Three nested compression springs in a cast can balance a robot's arm, and this piece closes the can's front and takes their thrust, 24.7 kN at most in normal work. All depths are from the can's front face. The can has a 276 mm bore, a Ø320 rim and twelve M10 threads on Ø297, the first at 15°. The springs measure 270, 218 and 174 mm outside, of 22, 18 and 15 mm wire; their ends stand 3, 7 and 11 mm inside the face and must stay centred. A guide bush for the rod passes through the middle with a Ø64 body. Its Ø100 flange lies on the outside, 12 mm ahead of the can's face, and is held by four M6 screws on Ø84, the first at 45°. Yearly need: 1,500, used in coolant splash.

Everything here is round and on one axis, so it is turned from a sawn disc of C45, drilled and engraved, then painted against coolant.

The flange is Ø320 and 12 mm thick. Twelve M10 screws share the thrust, 24.7 / 12 = 2.1 kN each. A Ø275.7 register, 3 mm long, centres the plate in the can, and its face is the outer spring's seat.

Further in, the plate steps down to Ø224, Ø180 and Ø142. Each step is 2 mm smaller than the bore of its spring and centres it with 1 mm of play all round; the faces of the first two carry the next springs. One turned profile thus replaces three loose rings. The steps also thicken the middle to 29 mm, which gives the Ø64 bore a long seat for the bush and lets its four M6 threads end blind.

One hazard stays with the plate. The springs push on it with more than 12 kN even when the arm is upright, and on a plain face nothing would warn a fitter who undoes the M10 screws on the robot that the plate will fly forward. The front face therefore has an engraved warning between the bush's flange and the M10 heads, with capitals 8 mm high: "Springs under load. Do not undo these screws on the robot." Its three lines stand above the rod and read upright on the robot, where the plate's -Y side is on top. They are cut 0.5 mm deep before painting, so that no steel lies bare to the coolant, and then filled with black to show on the yellow coat.

The part in build123d (millimetres):

```python
"""Balancer end plate."""

import math
from collections import namedtuple
from dataclasses import dataclass
from build123d import *

CUT = Mode.SUBTRACT
X, Y, Z = Vector(1, 0, 0), Vector(0, 1, 0), Vector(0, 0, 1)
PITCH = {4: 0.7, 5: 0.8, 6: 1, 8: 1.25, 10: 1.5, 12: 1.75, 16: 2, 17: 1, 20: 2.5, 25: 1.5, 30: 2, 40: 1.5}
CLEARANCE = {4: 4.5, 5: 5.5, 6: 6.6, 8: 9, 10: 11, 12: 13.5, 16: 17.5}
HEAD = {4: (7, 3), 5: (8.5, 4), 6: (10, 5), 8: (13, 6), 10: (16, 8), 12: (18, 10), 16: (24, 14)}  # cap screws: across, key
Drilled = namedtuple("Drilled", "at along d depth tap tap_depth reamed", defaults=(0, 0, False))
Seat = namedtuple("Seat", "at up d height cored lead", defaults=(0, 0))  # a round machined face or bore, from its floor up
Groove = namedtuple("Groove", "at up bore cord")  # for an O-ring in a face: squeezed 24%, filled 77%
Turned = namedtuple("Turned", "outside inside edge", defaults=((), 0.5))  # (diameter, z) with z rising; edges broken


def frame(at, z=Z, x=None):
    """A place with its Z along z."""
    z = Vector(z)
    return Plane(at, x if x is not None else (Y if abs(z.X) > 0.9 else (X - z * z.X)), z).location


def z_of(place):
    return Plane(place).z_dir


def polar(r, degrees, centre=(0, 0)):
    return centre[0] + r * math.cos(math.radians(degrees)), centre[1] + r * math.sin(math.radians(degrees))


def circle_of(place, d, count, start=0):
    return [place * Pos(*polar(d / 2, start + k * 360 / count)) for k in range(count)]


def oblong(x0, x1, y0, y1, r=0):
    return [(x0, y0, r), (x1, y0, r), (x1, y1, r), (x0, y1, r)]


def corner(before, at, after):
    """Start, middle and end of the radius at a corner (x, y, r), or the corner alone."""
    p = Vector(*at[:2])
    if len(at) < 3 or not at[2]:
        return [p]
    a, b = (Vector(*before[:2]) - p).normalized(), (Vector(*after[:2]) - p).normalized()
    half = math.acos(a.dot(b)) / 2
    return [p + a * (at[2] / math.tan(half)), p + (a + b).normalized() * (at[2] / math.sin(half) - at[2]), p + b * (at[2] / math.tan(half))]


def sketch(points):
    """A face from corners (x, y) or (x, y, radius)."""
    corners = [corner(points[k - 1], p, points[(k + 1) % len(points)]) for k, p in enumerate(points)]
    edges = []
    for here, there in zip(corners, corners[1:] + corners[:1]):
        if len(here) == 3:
            edges.append(Edge.make_three_point_arc(*here))
        if (there[0] - here[-1]).length > 1e-6:
            edges.append(Edge.make_line(here[-1], there[0]))
    return Face(Wire(edges))


def spun(outline, place=Location()):
    """An outline (radius, z, corner radius) revolved about Z of the place."""
    return Solid.revolve(sketch(outline).moved(Plane.XZ.location), 360, Axis.Z).moved(place)


def ring(bore, d, z0, z1, place=Location()):
    return spun(oblong(bore / 2, d / 2, z0, z1), place)


def contour(piece):
    """The outer and inner line of a turned piece as (radius, z), with its square outside edges broken."""
    def broken(line, way):
        line = [(d / 2, z) for d, z in line]
        if not line:
            return []
        ends = [(line[0][0] - 9 * way, line[0][1]), *line, (line[-1][0] - 9 * way, line[-1][1])]
        out = []
        for a, p, b in zip(ends, ends[1:], ends[2:]):
            u, v = (Vector(*a) - Vector(*p)).normalized(), (Vector(*b) - Vector(*p)).normalized()
            sharp = p[0] > 0 and abs(u.dot(v)) < 1e-6 and u.cross(v).Z * way < 0
            out += [(p[0] + w.X * piece.edge, p[1] + w.Y * piece.edge) for w in (u, v)] if sharp else [p]
        return out
    return broken(piece.outside, 1), broken(piece.inside, -1)


def turned(piece, place=Location()):
    outer, inner = contour(piece)
    low = [] if inner and inner[0][1] == outer[0][1] else [(0, outer[0][1])]
    high = [] if inner and inner[-1][1] == outer[-1][1] else [(0, outer[-1][1])]
    return spun(outer + high + inner[::-1] + low, place)


def groove_sizes(g):
    return g.bore - 0.7 * g.cord, g.bore + 2 * g.cord, 0.76 * g.cord


def cutters(cuts):
    """The solids that holes, seats and grooves take away."""
    out = []
    for c in cuts:
        if isinstance(c, Seat):
            r = c.d / 2
            mouth = [(r, c.height - c.lead), (r + c.lead, c.height), (r + c.lead, c.height + 0.5), (0, c.height + 0.5)] if c.lead else [(r, c.height), (0, c.height)]
            out.append(spun([(0, 0), (r, 0), *mouth], frame(c.at, c.up)))
        elif isinstance(c, Groove):
            inner, outer, deep = groove_sizes(c)
            out.append(ring(inner, outer, -deep, 0.5, frame(c.at, c.up)))
        else:
            thread = [(c.tap / 2, -0.5), (c.tap / 2, c.tap_depth), (c.d / 2, c.tap_depth)] if c.tap else [(c.d / 2, -0.5)]
            out.append(spun([(0, -0.5), *thread, (c.d / 2, c.depth), (0, c.depth + 0.3 * c.d)], frame(c.at, c.along)))
    return out


def drilled(places, d, depth, reamed=False):
    """Holes that go in against Z of each place."""
    return [Drilled(p.position, -z_of(p), d, depth, reamed=reamed) for p in places]


def tapped(places, size, depth):
    return [Drilled(p.position, -z_of(p), round(size - PITCH[size] + 0.01, 1), depth + 2 * PITCH[size], size, depth) for p in places]


def seat(place, z, d, height, cored=0, lead=0):
    return Seat((place * Pos(0, 0, z)).position, z_of(place), d, height, cored, lead)


@dataclass
class Screws:
    """A set of cap screws: where their heads bear, and how much they clamp. Holes come in the coordinates of the piece at `own`."""
    places: list
    d: int
    length: int
    grip: float

    def seen(self, own, z=0):
        return [own.inverse() * p * Pos(0, 0, z) for p in self.places]

    def clear(self, own=Location(), more=0.5):
        return drilled(self.seen(own), CLEARANCE[self.d], self.grip + more)

    def tapped(self, own=Location(), depth=None):
        return tapped(self.seen(own, -self.grip), self.d, depth or math.ceil(self.length - self.grip + 1.5 * PITCH[self.d]))

    def sunk(self, depth, own=Location()):
        return [seat(p, 0, HEAD[self.d][0] + 2, depth) for p in self.seen(own)]

    def on(self, *owners):
        return Screws([o * p for o in owners for p in self.places], self.d, self.length, self.grip)


J2_OUT, J2_UP = 312, 670
ARM = Pos(0, J2_OUT, J2_UP)


def bolt_ring(unit, z, circle, count, d, length, grip, way=Location()):
    return Screws(circle_of(unit * Pos(0, 0, z) * way, circle, count, 180 / count), d, length, grip)


CAN_X = -190
TRUNNION_Y = -327
LEVER, LEVER_ANGLE = 245, 186
EYE_SPOT = polar(LEVER, LEVER_ANGLE)
TRUNNION, EYE = Vector(CAN_X, TRUNNION_Y, J2_UP), (ARM * Pos(CAN_X, *EYE_SPOT)).position
CAN_AT, ROD_AT = (frame(p, (EYE - TRUNNION).normalized(), X) for p in (TRUNNION, EYE))
CAN_BORE = 276
CAN_FRONT = 270
Spring = namedtuple("Spring", "wire d coils free step")  # step: how far its seats stand above the outer spring's
NESTED = [Spring(22, 270, 5.75, 665, 0), Spring(18, 218, 7.25, 655, 4), Spring(15, 174, 8.75, 610, 8)]
SPRING_SEAT, END_THICK = -3, 12


def spring_seats(z, way, top):
    """Steps from the outer seat at z inward; each centres a spring."""
    return [(s.d - 2 * s.wire - 2, z + way * h) for s, up in zip(NESTED, [s.step for s in NESTED[1:]] + [top]) for h in (s.step, up)]


END_PLATE = Turned([*spring_seats(SPRING_SEAT, -1, 14)[::-1], (CAN_BORE - 0.3, SPRING_SEAT), (CAN_BORE - 0.3, 0), (320, 0), (320, END_THICK - 2), (316, END_THICK)], [(64, SPRING_SEAT - 14), (64, END_THICK)])
END_PLATE_AT = CAN_AT * Pos(0, 0, CAN_FRONT)
END_PLATE_SCREWS = bolt_ring(END_PLATE_AT, END_THICK, 297, 12, 10, 30, END_THICK)
BUSH_FACE = 32
BUSH_SCREWS = bolt_ring(END_PLATE_AT, BUSH_FACE, 84, 4, 6, 35, BUSH_FACE - END_THICK)
WARNING = ("Springs under load.", "Do not undo these", "screws on the robot.")  # cut before painting, then filled with black
WARNING_AT = Rot(0, 0, 180) * Pos(0, 112, END_THICK)  # the top line; upright on the robot, where the plate's -Y side is on top
LETTER_HIGH, LETTER_DEEP, LINE_STEP = 8, 0.5, 14


def from_bar(blank, *features):
    """A turned blank less its teeth, keyways and holes."""
    with BuildPart() as piece:
        add(turned(blank))
        for feature in filter(None, features):
            add(feature, mode=CUT)
    return piece.part


def engraved(lines, place):
    """What the engraver takes from a face: lines of letters, from the place downward."""
    size = LETTER_HIGH / 0.716  # Arial's capitals are 0.716 of its size
    return [Solid.extrude(letter, (0, 0, LETTER_DEEP + 0.5)).moved(place * Pos(0, -k * LINE_STEP, -LETTER_DEEP))
            for k, line in enumerate(lines) for letter in Text(line, font_size=size, font="Arial").faces()]


END_PLATE_HOLES = END_PLATE_SCREWS.clear(END_PLATE_AT) + BUSH_SCREWS.tapped(END_PLATE_AT)

result = from_bar(END_PLATE, cutters(END_PLATE_HOLES), engraved(WARNING, WARNING_AT))
```
